- Closes the front of a 60 mm servo motor, bolts it to the machine, and carries the front bearing and shaft seal.
- Datum: mounting face and shaft axis. Depths run backward; angles are from horizontal, seen from behind.
- Machine: 60 mm square face, pilot 50 h7 and 3 mm high, M5 screws at the corners on a 70 mm circle, heads on the motor's side.
- Bearing 35 x 11 from depth 3.5, held both ways. Shaft seal 28 x 5, starting 3 mm in front of the datum.
- Housing from depth 11: 60 mm square with 39 mm flats, each corner cut back by a groove to 30 mm from the axis, bore 53 H7, M3 threads on a 62 mm circle at 60°, 150°, 240° and 330°. Joint to IP65.
- Winding resin starts at depth 16.3, or at 18 inside a 42 mm circle.
- Bearing load 315 N radial, 74 N axial. Reaction torque 3.8 N m.
- About 100 °C. 20,000 a year.

The stresses are low, so accurate seats and even walls matter most. At this volume an A380 die casting gives the shape. Turning then finishes the pilot, both seats and the spigot.

The plate is 7 mm thick. Behind it the band follows the housing's cut-back corners, so M5 heads fit. The bearing rests on a 1.5 mm shoulder that also stops the seal, and a circlip groove at depth 14.5 holds it from behind.

The hub is 40.6 mm across and ends at 17.6, clear of the resin. A moat around it, 5 mm behind the face, and four pockets in the pilot avoid thick metal.

The spigot is 4 mm long, with a groove for a 1 mm O-ring squeezed to 0.76 mm. Notches 6 mm deep sink the M3 heads and their washers 2 mm below the mounting face, so they cannot touch the machine.

The model, in build123d:

```python
"""Front flange."""

from functools import cache
from math import cos, radians, sin, sqrt, tan
from build123d import *

FRAME = 60
FLAT = 39                       # each side, between the corner grooves
EDGE_R, GROOVE_R = 2, 1
FLANGE_L = 11
SCREW_PCD = 62                  # one pinwheel of four M3 screws, at TIE_ANGLE
TIE_ANGLE, COVER_ANGLE = 60, 30
STOCK = 0.5                     # on the machined faces of the die castings
CAST_DRAFT = 1.5
CORE_DRAFT = 3
CAST_R = 0.8                    # inside corners of the castings
LEAD_IN = 0.5
CLEAR = {2.5: 2.9, 3: 3.4}
SPIGOT_D = 53
SPIGOT_L = 4
SPIGOT_PLAY = 0.03
RING_GROOVE_W = 1.5
RING_GROOVE_DEPTH = 0.76
RING_GROOVE_AT = 1.2
FRONT_OD = 35
FRONT_W = 11
FRONT_AT = 3.5
FRONT_PLAY = 0.01
BORE_CLIP_D = 37
BORE_CLIP_SLOT = 1.6
SEAL_OD, SEAL_W, SEAL_STOP_D = 28, 5, 25                        # DIN 3760, 15 x 28 x 5
PLATE_T, PLATE_R, BLEND_R = 7, 4.5, 0.7                         # the blend leaves room for the head of an M5 cap screw
PILOT_D, PILOT_H = 50, 3
MOUNT_PCD, MOUNT_D = 70, 5.5
NOTCH_W, NOTCH_DEPTH = 7, 6
FRONT_HUB_D, FRONT_HUB_END = 40.6, 17.6
SPIGOT_WALL, MOAT_FLOOR = 2.3, 5
LOBE_CORE_PCD, LOBE_CORE_D, LOBE_CORE_FLOOR = 60.6, 4.4, 2.5
POCKET_PCD, POCKET_W, POCKET_ARC, POCKET_FLOOR = 39, 5, 56, 0.5


def polar(radius, angle):
    return radius * cos(radians(angle)), radius * sin(radians(angle))


def pinwheel(angle):
    return [polar(SCREW_PCD / 2, angle + 90 * k) for k in range(4)]


def outline(corners, plane=Plane.XY):
    """A polygon through (x, y) or (x, y, radius) corners."""
    with BuildSketch(plane) as sketch:
        Polygon(*[c[:2] for c in corners], align=None)
        for x, y, radius in (c for c in corners if len(c) == 3):
            fillet(sketch.vertices().sort_by_distance((x, y, 0))[0], radius)
    return sketch.sketch


def half_section(points):
    """The (radius, z) section of something round."""
    return outline(points, Plane.XZ)


def body_corners():
    """The section of the whole body: a square with a groove along each corner."""
    side, wall = FRAME / 2, FLAT / 2
    floor = side * sqrt(2) - wall
    quarter = [(side, wall, EDGE_R), (floor, wall, GROOVE_R), (wall, floor, GROOVE_R), (wall, side, EDGE_R)]
    return [(x * c - y * s, x * s + y * c, r) for c, s in ((1, 0), (0, 1), (-1, 0), (0, -1)) for x, y, r in quarter]


def spigot_line(d, root, way):
    """A spigot's outside from its root to its tip, with the O-ring groove and the lead-in."""
    r, floor = (d - SPIGOT_PLAY) / 2, d / 2 - RING_GROOVE_DEPTH
    near, far = RING_GROOVE_AT, RING_GROOVE_AT + RING_GROOVE_W
    line = [(r, 0), (r, near), (floor, near), (floor, far), (r, far), (r, SPIGOT_L - LEAD_IN), (r - LEAD_IN, SPIGOT_L)]
    return [(x, root + way * z) for x, z in line]


def slope(angle, length):
    return length * tan(radians(angle))


def flange_casting():
    front, back = -PILOT_H - STOCK, FRONT_HUB_END + STOCK
    root, tip = FLANGE_L + STOCK, FLANGE_L + SPIGOT_L + STOCK
    pilot, spigot, hub = PILOT_D / 2 + STOCK, SPIGOT_D / 2 + STOCK, FRONT_HUB_D / 2
    moat = SPIGOT_D / 2 - SPIGOT_WALL
    seal, stop, seat = SEAL_OD / 2 - STOCK, SEAL_STOP_D / 2 - STOCK, FRONT_OD / 2 - STOCK
    seal_floor, seat_floor = SEAL_W - PILOT_H - STOCK, FRONT_AT + STOCK
    with BuildPart() as casting:
        # the band blends into the ears at the end of each groove
        extrude(outline(body_corners(), Plane.XY.offset(PLATE_T)), root - PLATE_T, dir=(0, 0, 1), taper=CAST_DRAFT)
        with BuildSketch(Plane.XY.offset(PLATE_T)):
            Circle(FRAME)
        extrude(amount=-1)
        fillet(casting.faces().filter_by(Axis.Z).sort_by(Axis.Z)[1].inner_wires()[0].edges(), BLEND_R)
        with BuildSketch(Plane.XY.offset(PLATE_T)) as plate:
            RectangleRounded(FRAME, FRAME, PLATE_R)
        extrude(amount=root - PLATE_T, taper=CAST_DRAFT, mode=Mode.INTERSECT)
        extrude(plate.sketch, -PLATE_T - STOCK, taper=CAST_DRAFT)
        # pilot, spigot and bearing hub
        revolve(half_section([(0, front), (pilot - 0.1, front), (pilot + 0.1, -STOCK), (pilot, root), (spigot + 0.1, root),
                              (spigot - 0.1, tip), (hub + 1, tip), (hub + 1, back), (0, back)]), Axis.Z)
        # the moat round the hub keeps the walls even
        revolve(half_section([(hub, back), (hub + slope(CORE_DRAFT, back - MOAT_FLOOR), MOAT_FLOOR, CAST_R),
                              (moat - slope(CORE_DRAFT, tip - MOAT_FLOOR), MOAT_FLOOR, CAST_R),
                              (moat + slope(CORE_DRAFT, back - tip), back)]), Axis.Z, mode=Mode.SUBTRACT)
        # cored bore
        revolve(half_section([(0, front), (seal + 0.2, front), (seal - 0.2, seal_floor, CAST_R), (stop + 0.1, seal_floor), (stop - 0.1, seat_floor),
                              (seat - 0.3, seat_floor, CAST_R), (seat + 0.3, back), (0, back)]), Axis.Z, mode=Mode.SUBTRACT)
        # pockets in the pilot
        with BuildSketch(Plane.XY.offset(front)):
            with PolarLocations(0, 4):
                SlotArc(Edge.make_circle(POCKET_PCD / 2, start_angle=-POCKET_ARC / 2, end_angle=POCKET_ARC / 2), POCKET_W)
        extrude(amount=POCKET_FLOOR - front, taper=2 * CORE_DRAFT, mode=Mode.SUBTRACT)
        # the four lobes without a screw are cored out from behind, and the mounting holes from the front
        with BuildSketch(Plane.XY.offset(root)):
            with PolarLocations(LOBE_CORE_PCD / 2, 4, start_angle=COVER_ANGLE + 1):
                Circle(LOBE_CORE_D / 2)
        extrude(amount=LOBE_CORE_FLOOR - root, taper=CORE_DRAFT, mode=Mode.SUBTRACT)
        with BuildSketch(Plane.XY.offset(-STOCK)):
            with PolarLocations(MOUNT_PCD / 2, 4, start_angle=45):
                Circle(MOUNT_D / 2 - 0.3)
        extrude(amount=PLATE_T + STOCK, taper=CORE_DRAFT, mode=Mode.SUBTRACT)
        # notches for the screw heads, open to the flats
        with BuildSketch(Plane.XY.offset(NOTCH_DEPTH)):
            for k, place in enumerate(pinwheel(TIE_ANGLE)):
                with Locations(Location(place, 90 * k + 90)):
                    with Locations((NOTCH_W / 2, 0)):
                        SlotCenterToCenter(NOTCH_W, NOTCH_W)
        extrude(amount=-NOTCH_DEPTH - 2 * STOCK, taper=-CORE_DRAFT, mode=Mode.SUBTRACT)
    return casting.part


@cache
def make_front_flange():
    pilot, seal, seat = PILOT_D / 2, SEAL_OD / 2, (FRONT_OD + FRONT_PLAY) / 2
    seal_floor, clip = SEAL_W - PILOT_H, FRONT_AT + FRONT_W
    moat, far = FRONT_HUB_D / 2 + 2, FRAME
    casting = flange_casting()
    with BuildPart() as flange:
        add(casting)
        # turned: mounting face, pilot, seal and bearing seats, circlip groove, spigot
        revolve(half_section([
            (seal + LEAD_IN, -PILOT_H), (pilot - LEAD_IN, -PILOT_H), (pilot, LEAD_IN - PILOT_H), (pilot, 0), (far, 0),
            (far, FLANGE_L), *spigot_line(SPIGOT_D, FLANGE_L, 1), (moat, FLANGE_L + SPIGOT_L), (moat, FRONT_HUB_END),
            (seat + LEAD_IN, FRONT_HUB_END), (seat, FRONT_HUB_END - LEAD_IN), (seat, clip + BORE_CLIP_SLOT),
            (BORE_CLIP_D / 2, clip + BORE_CLIP_SLOT), (BORE_CLIP_D / 2, clip), (seat, clip), (seat, FRONT_AT),
            (SEAL_STOP_D / 2, FRONT_AT), (SEAL_STOP_D / 2, seal_floor), (seal, seal_floor), (seal, LEAD_IN - PILOT_H)]),
            Axis.Z, mode=Mode.INTERSECT)
        with PolarLocations(MOUNT_PCD / 2, 4, start_angle=45):
            Hole(MOUNT_D / 2)
        with Locations(*pinwheel(TIE_ANGLE)):
            Hole(CLEAR[3] / 2)
    return flange.part


result = make_front_flange()
```
